- The handle by which a technician pushes a network card into its bay and pulls it out, with finger and thumb.
- It stands on a flat steel faceplate. Datum: the midpoint between two screw holes, 4.4 mm apart vertically, on the plate's front face.
- Two 1.6 mm thread-forming screws come from behind and reach 4.2 mm past that face.
- The flat ends 2.15 mm outboard of the datum, 5.4 mm above it and 5.9 mm below it.
- Stay inside the card's outline: 3.6 mm outboard, 6.9 mm up, 8.2 mm down. Air vents start 5.4 mm inboard.
- It may project 20 mm.
- Load: 92 N along the axis, either way.
- Air to 65 °C, as the card's exhaust leaves through these vents 10 K above its 55 °C inlet; V0 material.
- Yearly need: 20,000.

PC-ABS V0 is tough, takes thread-forming screws and moulds in one shot. The mould parts at the middle of the web, with draft both ways, and one slide cores the two screw holes.

The stem is 4.3 mm thick, so its seat just fills the flat. It grows from 10 mm high at the plate to 11.4 mm. An end flange of 6.8 x 13.4 mm stands 1.25 mm proud at the sides and 1 mm at top and bottom. Fingers pull against it, and it stays inside the outline. The whole tab projects 15.3 mm.

Each side has a stepped pocket. Over the screws it is only 0.4 mm deep, which leaves 1.1 mm beside each 1.3 mm pilot hole. Further out it is 1.5 mm deep for the fingertips and leaves a 1.3 mm web. That web alone carries 92/(1.3 x 9.4) = 7.5 MPa.

Each screw holds 46 N over 4.2 mm of thread: 46/(π x 1.6 x 4.2) = 2.2 MPa.

CAD program (FreeCAD, mm):

```python
"""Pull tab."""

import math

import FreeCAD as App
import Part
from FreeCAD import Vector

TAB_L = 13.6
TAB_W = 4.3
TAB_ROOT_H = 10
TAB_H = 11.4
TAB_STEP = 7.4
TAB_FLANGE, TAB_SCREW_ZS = (6.8, 1.7, 13.4), (-2.2, 2.2)
PILOT_D, PILOT_L = 1.3, 5


def tapered(upper, x, depth, angle):
    """A solid from x along X, narrowing by angle.

    upper lists the (start, centre, end) of the outline's arcs above z = 0, as (y, z) points.
    The lower half mirrors it, and straight lines close the gaps.
    """
    lower = [((y2, -z2), (yc, -zc), (y1, -z1)) for (y1, z1), (yc, zc), (y2, z2) in reversed(upper)]
    wires = []
    for dx in (0, depth):
        inset = abs(dx) * math.tan(math.radians(angle))
        arcs = []
        for start, centre, end in upper + lower:
            c = Vector(x + dx, centre[0], centre[1])
            a = Vector(x + dx, start[0], start[1]) - c
            b = Vector(x + dx, end[0], end[1]) - c
            r = a.Length - inset
            arcs.append([c + v * (r / v.Length) for v in (a, a + b, b)])
        edges = []
        for arc, following in zip(arcs, arcs[1:] + arcs[:1]):
            edges.append(Part.Arc(*arc).toShape())
            if (following[0] - arc[2]).Length > 1e-6:
                edges.append(Part.LineSegment(arc[2], following[0]).toShape())
        wires.append(Part.Wire(edges))
    return Part.makeLoft(wires, True, True)


width, thick, height = TAB_FLANGE
y0, y1, z1, r = TAB_L, TAB_L + thick, height / 2, 0.5
flange = tapered(
    [
        ((y0, z1 - r), (y0 + r, z1 - r), (y0 + r, z1)),
        ((y1 - r, z1), (y1 - r, z1 - r), (y1, z1 - r)),
    ],
    0,
    width / 2,
    1,
)
flange = flange.makeFillet(0.35, max(flange.Faces, key=lambda f: f.CenterOfMass.x).Edges)

# centre and radius of the stem's upper arc
arc_y = (TAB_L * 0.6 + TAB_L + 0.5) / 2
arc_z = ((TAB_L + 0.5 - arc_y) ** 2 + (TAB_H / 2) ** 2 - (-0.5 - arc_y) ** 2 - (TAB_ROOT_H / 2) ** 2) / (
    TAB_H - TAB_ROOT_H
)
arc_r = math.hypot(TAB_L + 0.5 - arc_y, TAB_H / 2 - arc_z)

tab = tapered(
    [((-0.5, TAB_ROOT_H / 2), (arc_y, arc_z), (TAB_L + 0.5, TAB_H / 2))],
    0,
    TAB_W / 2,
    0.6,
)
tab = tab.fuse(flange).removeSplitter()
tab = tab.makeFillet(
    0.4,
    [
        e
        for e in tab.Edges
        if abs(e.CenterOfMass.y - TAB_L) < 0.1 and abs(abs(e.CenterOfMass.z) - TAB_H / 2) < 0.1
    ],
)  # the stem blends into the flange


def corner(side, inward, rim, r=0.8):
    """Where a pocket's rounded corner meets its straight side, has its centre, and meets its arc."""
    y = side + inward * r
    z = arc_z + math.sqrt((arc_r - rim - r) ** 2 - (y - arc_y) ** 2)
    k = (arc_r - rim) / (arc_r - rim - r)
    return (side, z), (y, z), (arc_y + k * (y - arc_y), arc_z + k * (z - arc_z))


# a stepped pocket: shallow over the screws, deep for the finger tips
for start, end, depth, rim in ((1, TAB_STEP + 1.5, 0.4, 1), (TAB_STEP, TAB_L - 0.2, 1.5, 0.9)):
    p0, c0, p1 = corner(start, 1, rim)
    p3, c3, p2 = corner(min(end, TAB_L + 0.5 - rim), -1, rim)
    pocket = tapered(
        [(p0, c0, p1), (p1, (arc_y, arc_z), p2), (p2, c3, p3)],
        TAB_W / 2,
        -depth,
        5,
    )
    floor = min(pocket.Faces, key=lambda f: f.CenterOfMass.x)
    pocket = pocket.makeFillet(min(0.6, depth * 0.75), floor.Edges)
    tab = tab.cut(pocket)

tab = tab.fuse(tab.mirror(Vector(0, 0, 0), Vector(1, 0, 0))).removeSplitter()
tab = tab.cut(Part.makeBox(2 * width, 2, 2 * height, Vector(-width, -2, -height)))  # a flat seat on the faceplate
for z in TAB_SCREW_ZS:
    tab = tab.cut(Part.makeCylinder(PILOT_D / 2, PILOT_L, Vector(0, 0, z), Vector(0, 1, 0)))

result = tab.removeSplitter()
Part.show(result)
```
